A spring-loaded arm on a soccer robot swings on this part, and a sensor reads the arm's angle from its end. Distances are from the arm's middle plane.

- The arm's eye is 22 mm wide with an 8 mm bore. An M4 set screw at the middle must lock the part to it, so that both turn together.
- Two plain bushes, bore 8.02 mm, lie between 11.1 and 17.6 mm on each side, in cheeks that end at 18.1 mm.
- A round magnet, 6 x 3 mm, must sit flush with one cheek's outer face, in front of a magnetic sensor.
- The part goes in from the other side and must not slip through.
- The load in play is about 130 N, across the axis.
- The robots need 12 a year.

Strength hardly matters here: 130 N over two sections of 50 mm² is 1.3 MPa. The bushes set the diameter, 7.96 mm, and the magnet sets the material. Stainless 303 is practically non-magnetic, so it does not draw the field away from the sensor, and it turns well.

One end has a pocket 6.1 mm wide and 3 mm deep, into which the magnet is glued flush. The other end has an 11 mm head, 2.3 mm thick, which stands 0.2 mm off the cheek and stops the pin from slipping through.

At the middle a flat, 8 mm long and about 1 mm deep, is milled for the set screw. With the screw pressed on it the pin cannot turn in the arm, so the magnet follows the arm. Any burr it raises stays below the running diameter, and the pin can still be drawn out through the bush.

CAD program (FreeCAD, mm):

```python
"""Arm pin."""

import FreeCAD as App
import Part
from FreeCAD import Vector

clevis_half = 18.1


def turned(profile):
    """Revolves corners (diameter, z) about Z."""
    points = [Vector(d / 2, 0, z) for d, z in profile]
    face = Part.Face(Part.makePolygon(points + points[:1]))
    return face.revolve(Vector(0, 0, 0), Vector(0, 0, 1), 360)


def make_arm_pin():
    pin = turned([
        (0, -clevis_half + 3),
        (6.1, -clevis_half + 3),
        (6.1, -clevis_half),
        (7.96 - 2 * 0.3, -clevis_half),
        (7.96, -clevis_half + 0.3),
        (7.96, clevis_half + 0.2),
        (11, clevis_half + 0.2),
        (11, clevis_half + 2.5 - 0.6),
        (11 - 2 * 0.6, clevis_half + 2.5),
        (0, clevis_half + 2.5),
    ])
    return pin.cut(Part.makeBox(8, 2, 8, Vector(-4, -5, -4)))


result = make_arm_pin()
Part.show(result)
```
